- Purpose: keep a motor coil off the steel of its slot.
- Slot, measured from the motor's axis: its top is at 38.6 mm, with a 2.6 mm mouth into the bore. The flanks open by 10° each to a round bottom of R5.1 centred at 49 mm. The steel core is 78 mm long, with sharp punched ends.
- Coil: 38 turns of 1.25 mm enamelled wire, drawn in through the mouth after this part.
- A U-shaped cap, drawn in with the coil, closes the mouth; its legs lie inside this part.
- Voltage: 260 V between lines, from a switching drive.
- Heat: the winding trips at 155 °C. Resin fills the slot in the end.
- Quantity: 36,000 a year.

The liner has to cover steel on three sides and leave the way in for the wire open. It is a single strip of PET film, in a slot-insulation grade for 155 °C, cut on a steel-rule die and formed hot round a bar to the slot's shape.

The film is 0.25 mm thick and takes 7% of the slot, which leaves the rest to the coil and its cap. It lies flat on both flanks and the round bottom, and stops 0.25 mm short of the slot's top, so nothing hangs in the mouth while the coil is drawn in.

It is 82 mm long and stands 2 mm out of the core at each end. There the wire bends over the punched edge, and the cuff keeps it off the steel. Once the coil is in, the liner needs no fastening of its own: the coil presses it against the slot and the resin sets it. Until then nothing on the liner stops it lengthways, and coil and cap drag it along as they are drawn in; a slip of 2 mm would bare the punched edge at one end. The drawing-in tool must therefore hold the cuffs at the end where the coil comes out.

The model, in CadQuery:

```python
"""Slot liner."""

from math import cos, radians, sin, tan
import cadquery as cq

SHEET_T = 0.5
SHEETS = 156
CORE_L = SHEETS * SHEET_T
SLOTS = 18
TOOTH_W = 6.8
SLOT_TOP_R = 38.6
SLOT_ROUND_AT = 49
SLOT_FLARE = 180 / SLOTS
SLOT_ROUND_R = SLOT_ROUND_AT * sin(radians(SLOT_FLARE)) - TOOTH_W / 2
LINER_T, LINER_CUFF = 0.25, 2
LINER_TOP_R, LINER_L = SLOT_TOP_R + LINER_T, CORE_L + 2 * LINER_CUFF


def polar(radius, angle, z=0):
    return cq.Vector(radius * cos(radians(angle)), radius * sin(radians(angle)), z)


def slot_outline(inset, top):
    """A round-bottomed slot along +x between parallel-sided teeth, from radius top outward."""
    radius = SLOT_ROUND_R - inset
    flank = cq.Vector(SLOT_ROUND_AT, 0, 0) + polar(radius, 90 + SLOT_FLARE)
    half = flank.y - (flank.x - top) * tan(radians(SLOT_FLARE))
    return (
        cq.Workplane("XY")
        .moveTo(flank.x, flank.y)
        .lineTo(top, half)
        .lineTo(top, -half)
        .lineTo(flank.x, -flank.y)
        .threePointArc((SLOT_ROUND_AT + radius, 0), (flank.x, flank.y))
        .close()
    )


liner = (
    slot_outline(0, LINER_TOP_R)
    .extrude(LINER_L)
    .cut(slot_outline(LINER_T, SLOT_TOP_R).extrude(LINER_L))
)

result = liner
```
